This pin shuts and meters a steam iron's water outlet: a round silicone lip at 150 °C, which seals on a smooth 4.9 to 5.1 mm pin. From the mouth of the acetal socket that carries it, the lip's wet edge lies 29.5 mm out at dry, with 15 mm of room beyond; lifts of 2.1 and 4 mm must pass about 15 and 30 g/min under 50 mm of water, with the most margin for position. The socket, 5.6 mm across at its mouth, has a bore of 4.4 mm for 11 mm and then 3.4 mm to 33 mm depth, both narrowing at 0.6° a side, two windows 1.6 mm wide, one at each side, from 5.8 to 8.2 mm depth, a slit underneath that lets it spring open, and one notch on top, 2.2 mm wide, 2.4 mm deep; users knock the tip with 5 N and soak it in vinegar; 300,000 a year.

Heat, vinegar and a true diameter lead to PPS with 40 % glass, injection moulded. A sleeve slide forms the tip, so no parting line crosses the sealing band, which is 4.95 to 4.97 mm across in the lip at dry.

A groove 1 mm wide starts 1 mm beyond the lip's edge and deepens at 2.9 mm of lift. The open area is about 0.40 mm² at half and 0.84 mm² at full; at 0.99 m/s and a coefficient near 0.6 that gives the two flows. Each setting is 0.8 mm or more from a step. The groove leads into one of four flutes, and the tip is rounded to 2 mm to enter the lip.

The spigot is 0.08 mm tight, and two barbs drop into the windows. A key lets it in one way only. A 22 mm tail takes side load past the slit: half of 5 N × 42 mm on its 3.4 mm root, 28 MPa.

The model, in FreeCAD:

```python
"""Metering rod."""

import math

import FreeCAD as App
import Part
from FreeCAD import Vector

CORE_DRAFT = 0.6
PLAY, SNUG = 0.3, 0.1  # in a running fit, and in a seat
GRIP = 0.08  # a tight seat's interference
EDGE_R = 0.5
SMALL_R = 0.3
FAR = 40  # reaches well beyond the barbs and the key
STROKE = 4
SOCKET_D = 6.3
SOCKET_END_D = 5.6
SOCKET_BORE = 4.4
CORING_D = 3.6
CATCH_BACK, CATCH_L, CATCH_W = 5.8, 2.4, 1.6  # windows, from the socket's mouth
KEY_L, KEY_W = 2.4, 2.2
ROD_D, ROD_L, TIP_R, TIP_L = 5, 42, 2, 14
FLARE_D, FLARE_L, SEAM_X, SEAM_D = 5.4, 1.5, 19, 5.1
FLUTES, FLUTE_L, FLUTE_W, FLUTE_DEPTH = 4, 7.5, 2, 0.9
OUTLET_X = ROD_L - FLUTE_L - STROKE - 1  # at dry, the wet edge of the iron's lip lies here
METER_W = 1  # a stepped groove leads into the lowest flute; each setting lies about 1 from the nearest step
METER_STEPS = [(1, FLUTE_DEPTH / 2), (2.9, FLUTE_DEPTH)]  # (lift that opens it, depth): 14 and 29 g/min under 50 mm of water
SPIGOT_L, TAIL_L, CATCH_H, CATCH_LAND, CATCH_RAMP = 10.6, 22, 0.25, 0.6, 0.5

X_AXIS = Vector(1, 0, 0)


def turned(points):
    """A solid turned about the X axis from its (x, radius) profile."""
    profile = Part.makePolygon([Vector(x, 0, r) for x, r in points + points[:1]])
    return Part.Face(profile).revolve(Vector(0, 0, 0), X_AXIS, 360)


def drafted_pin(x, diameter, length):
    """A pin that narrows from x toward -X, into the socket."""
    end_r = diameter / 2 - length * math.tan(math.radians(CORE_DRAFT))
    return turned([(x, 0), (x, diameter / 2), (x - length, end_r), (x - length, 0)])


def rims(shape, x):
    """The circular edges about the X axis at x."""
    return [e for e in shape.Edges if isinstance(e.Curve, Part.Circle) and abs(e.CenterOfMass.x - x) < 0.01]


def rectangle(x, z, width, height):
    """A rectangular wire across the X axis, centred on (x, 0, z)."""
    y, h = width / 2, height / 2
    return Part.makePolygon([Vector(x, -y, z - h), Vector(x, y, z - h), Vector(x, y, z + h),
                             Vector(x, -y, z + h), Vector(x, -y, z - h)])


floor, catch_x, catch_y = ROD_D / 2 - FLUTE_DEPTH, -CATCH_BACK - SNUG, SOCKET_BORE / 2 + CATCH_H
tip_draft = TIP_L * math.tan(math.radians(CORE_DRAFT))
steps = [(0, 0), (0, FLARE_D), (FLARE_L, SEAM_D), (SEAM_X, SEAM_D), (SEAM_X, ROD_D), (ROD_L - TIP_L, ROD_D),
         (ROD_L, ROD_D - 2 * tip_draft), (ROD_L, 0)]
barb = [(PLAY - CATCH_BACK - CATCH_L, catch_y - CATCH_RAMP), (catch_x - CATCH_LAND, catch_y),
        (catch_x, catch_y), (catch_x, catch_y - CATCH_RAMP)]

# the tail carries side loads past the slit, into the closed bore
tail = drafted_pin(0, CORING_D, TAIL_L)
tail = tail.makeChamfer(SMALL_R, rims(tail, -TAIL_L))

# spigot, with a fillet where the tail leaves it
spigot = tail.fuse(drafted_pin(0, SOCKET_BORE + GRIP, SPIGOT_L))
spigot = spigot.makeFillet(SMALL_R, [e for e in rims(spigot, -SPIGOT_L) if e.Curve.Radius < CORING_D / 2])

# barbs, which drop into the windows just before the shoulder meets the socket's mouth
barb_w = CATCH_W - 2 * SMALL_R
barbs = turned(barb).common(Part.makeBox(FAR, FAR, barb_w, Vector(-FAR / 2, -FAR / 2, -barb_w / 2)))

# key for the socket's notch
key_w = KEY_W - SNUG
key = Part.makeCylinder(SOCKET_END_D / 2, KEY_L - 2 * SNUG, Vector(0, 0, 0), Vector(-1, 0, 0)).common(
    Part.makeBox(FAR, key_w, SOCKET_D, Vector(-FAR / 2, -key_w / 2, 0))
)

shaft = turned([(x, d / 2) for x, d in steps])
shaft = shaft.makeFillet(TIP_R, rims(shaft, ROD_L))
rod = spigot.multiFuse([barbs, key, shaft]).removeSplitter()

flute = Part.makeBox(2 * FLUTE_L, FLUTE_W, ROD_D, Vector(ROD_L - FLUTE_L, -FLUTE_W / 2, floor))
flute = flute.makeFillet(EDGE_R, [e for e in flute.Edges if e.BoundBox.ZLength > ROD_D / 2])
for k in range(FLUTES):
    rod = rod.cut(flute.rotated(Vector(0, 0, 0), X_AXIS, k * 360 / FLUTES))

for lift, depth in METER_STEPS:
    x, z = OUTLET_X + lift, depth - ROD_D
    groove = Part.makeLoft(
        [rectangle(x, z, METER_W, ROD_D),
         rectangle(x + TIP_L, z, METER_W + 2 * tip_draft, ROD_D + 2 * tip_draft)],
        True,
    )
    rod = rod.cut(groove)

result = rod
Part.show(result)
```
